Design the cover that holds the upper bearing of a screw jack's gearbox and closes the oil-filled housing above it; 300 are needed a year. Measured from the housing's top face on the vertical drive axis, it centres in an 80 H7 bore that sets the gear's centre distance, and meets four M8 threads on a 100 mm circle, one of them 22.5° anticlockwise of the housing's grease way, seen from above; a 68 mm bearing outer ring, 14.5 mm wide, has its top 11 mm down with a 1 mm shim above it, a 38 x 52 x 7 mm shaft seal has its air side 5 mm up, and a tube foot with a 114 mm flange and a 46 mm spigot, 4 mm long, stands 10 mm up and is held by the same four screws, their heads on its flange. The bearing pushes up with 25 kN when the jack pulls, and its grease arrives through one way in the housing bore, 7.5 mm down, whichever of four positions the cover is bolted in.

The 25 kN has to reach the housing through four M8 screws, 6.25 kN each, while the bearing stays true to the gear. I turn the cover from C45, so that spigot, bearing seat and seal seat can be cut in one chucking.

The 79.99 mm spigot is 26 mm long and surrounds the whole outer ring, which ends 25.5 mm down. The shim rests against a shoulder left by a 62 mm chamber. This chamber lies between bearing and seal and takes the grease. Four 3 mm ways enter it at 90° steps, so one always meets the housing's way.

Above them, an O-ring groove with a 76 mm floor leaves 2 mm for a 2.5 mm cord, a squeeze of 20%. The seal stops against a lip with a 46 mm bore, which also centres the tube foot. The 10 mm thick collar matches the foot's 114 mm flange. Chamfers of 1 mm lead the spigot and the outer ring in.

The model, in FreeCAD:

```python
"""Bearing cover."""

from math import cos, radians, sin

import FreeCAD as App
import Part
from FreeCAD import Vector

H6 = 0.01
BREAK = 0.5
LEAD_IN = 1
CLEAR = {6: 6.6, 8: 9}
TAPER_OD = 68
TAPER_W = 19
SEAL_OD = 52
GREASE_WAY = 3
SHIM_T = 1
TAPER_Z = 19
BOX_H = 98
FEED_Z = 41.5
COLLAR_D, COVER_T, COLLAR_CIRCLE = 114, 10, 100
COLLAR_ANGLES = [22.5 + 90 * k for k in range(4)]
COVER_D, COVER_L, LIP_D, LIP_T, CHAMBER_D, CHAMBER_Z = 80, 26, 46, 5, 62, -3
ORING_D, ORING_Z, ORING_W = 76, -3, 3.3
UPPER_ANGLES = range(0, 360, 90)


def polar(r, angle):
    return r * cos(radians(angle)), r * sin(radians(angle))


COLLAR_HOLES = [polar(COLLAR_CIRCLE / 2, a) for a in COLLAR_ANGLES]


def radial(r, angle, z):
    """A place at radius r whose z points away from the axis and whose x lies along it."""
    turn = App.Placement(Vector(0, 0, 0), App.Rotation(Vector(0, 0, 1), angle))
    return turn * App.Placement(Vector(r, 0, z), App.Rotation(Vector(0, 1, 0), 90))


COVER_FEEDS = [radial(COVER_D / 2, a, FEED_Z - BOX_H / 2) for a in UPPER_ANGLES]  # one meets the housing's grease way, whichever way the cover is bolted on


def cover_blank():
    collar_r = COLLAR_D / 2
    spigot_r = (COVER_D - H6) / 2  # h6 in H7: the spigots set the gear's centre distance
    lip_r = LIP_D / 2
    seal_r = SEAL_OD / 2
    chamber_r = CHAMBER_D / 2
    taper_r = TAPER_OD / 2
    taper_top = TAPER_Z + TAPER_W + SHIM_T - BOX_H / 2
    profile = [
        # collar
        (lip_r + BREAK, COVER_T),
        (collar_r - BREAK, COVER_T),
        (collar_r, COVER_T - BREAK),
        (collar_r, BREAK),
        (collar_r - BREAK, 0),
        # spigot with its O-ring groove
        (spigot_r, 0),
        (spigot_r, ORING_Z + ORING_W / 2),
        (ORING_D / 2, ORING_Z + ORING_W / 2),
        (ORING_D / 2, ORING_Z - ORING_W / 2),
        (spigot_r, ORING_Z - ORING_W / 2),
        (spigot_r, -COVER_L + LEAD_IN),
        (spigot_r - LEAD_IN, -COVER_L),
        # bores, from the bearing up to the lip
        (taper_r + LEAD_IN, -COVER_L),
        (taper_r, -COVER_L + LEAD_IN),
        (taper_r, taper_top),
        (chamber_r, taper_top),
        (chamber_r, CHAMBER_Z),
        (seal_r + BREAK, CHAMBER_Z),
        (seal_r, CHAMBER_Z + BREAK),
        (seal_r, COVER_T - LIP_T),
        (lip_r, COVER_T - LIP_T),
        (lip_r, COVER_T - BREAK),
    ]
    points = [Vector(r, 0, z) for r, z in profile]
    face = Part.Face(Part.makePolygon(points + points[:1]))
    return face.revolve(Vector(0, 0, 0), Vector(0, 0, 1), 360)


cover = cover_blank()
for x, y in COLLAR_HOLES:
    cover = cover.cut(Part.makeCylinder(CLEAR[8] / 2, COVER_T + 2, Vector(x, y, -1)))
for place in COVER_FEEDS:
    feed = Part.makeCylinder(GREASE_WAY / 2, COVER_D - CHAMBER_D, Vector(0, 0, CHAMBER_D - COVER_D))
    cover = cover.cut(feed.transformed(place.toMatrix()))

result = cover
Part.show(result)
```
